Two clamps hold a calf support on the flat bars of a knee trainer, and each needs a pair of grip pieces between clamp block and bar. We use 12,000 a year.

Measure from the bar's middle line and its outer face. Each piece has the space from 4.65 to 20.4 mm sideways, and 21 mm either way along the bar. In the middle of the block, a round boss reaches 6.3 mm out from the middle line and down to 0.5 mm above the bar. Shut, the block's ribs stop 1.75 mm above the bar, and the pieces are glued to these ribs. The bar is powder-coated aluminium.

A clamp presses with 240 to 410 N, shared by its two pieces, and must hold 100 N along the bar. A plastic shoe on the bar's other face sees the same force, with a friction of about 0.2. Opened, the clamp must slide freely. Expect sweat and skin grease.

At the lowest force, 240 N, the shoe holds only 48 N of the 100. Bare plastic on this side would add another 48 and fall short. Rubber at a friction of about 0.6 adds 144, so the clamp holds 192 N on a clean, dry bar.

Sweat and skin grease lower that. Even if the shoe keeps its 0.2, the rubber needs (100 - 48) / 240 = 0.22, and a greasy film can bring it that low. So the 100 N isn't yet shown on a greasy bar: a clamp set to 240 N must be pulled on one before the sheet is ordered, and the bar should be wiped before use.

I choose nitrile because skin grease doesn't swell it much. The piece is flat, so it is die-cut from 2 mm sheet with no mould.

Two millimetres in a gap of 1.75 gives a squeeze of 0.25, enough to take up small errors in the ribs while the pad still springs back when the clamp opens.

At 13 x 40 mm, with its middle 13 mm from the bar's middle line, it fits the space. That leaves 0.2 mm at the boss, 0.9 at the outer wall and 1 at each end; the rubber bulges mostly between the ribs. At 410 N the mean pressure is 205 / 520 = 0.4 MPa. The corners are rounded by 1 mm.

The part in FreeCAD (millimetres):

```python
"""Clamp pad, drawn unsqueezed. Its origin is the middle of the face that lies on the bar, 13 mm to one side of the bar's middle line; y runs along the bar and z away from it."""

import FreeCAD as App
import Part
from FreeCAD import Vector

CLAMP_PAD = (13, 40, 2)
RADIUS = 1

width, length, thickness = CLAMP_PAD
pad = Part.makeBox(width, length, thickness, Vector(-width / 2, -length / 2, 0))
corners = [
    e for e in pad.Edges
    if abs(e.Vertexes[0].Z - e.Vertexes[-1].Z) > thickness / 2
]
pad = pad.makeFillet(RADIUS, corners)

result = pad
Part.show(result)
```
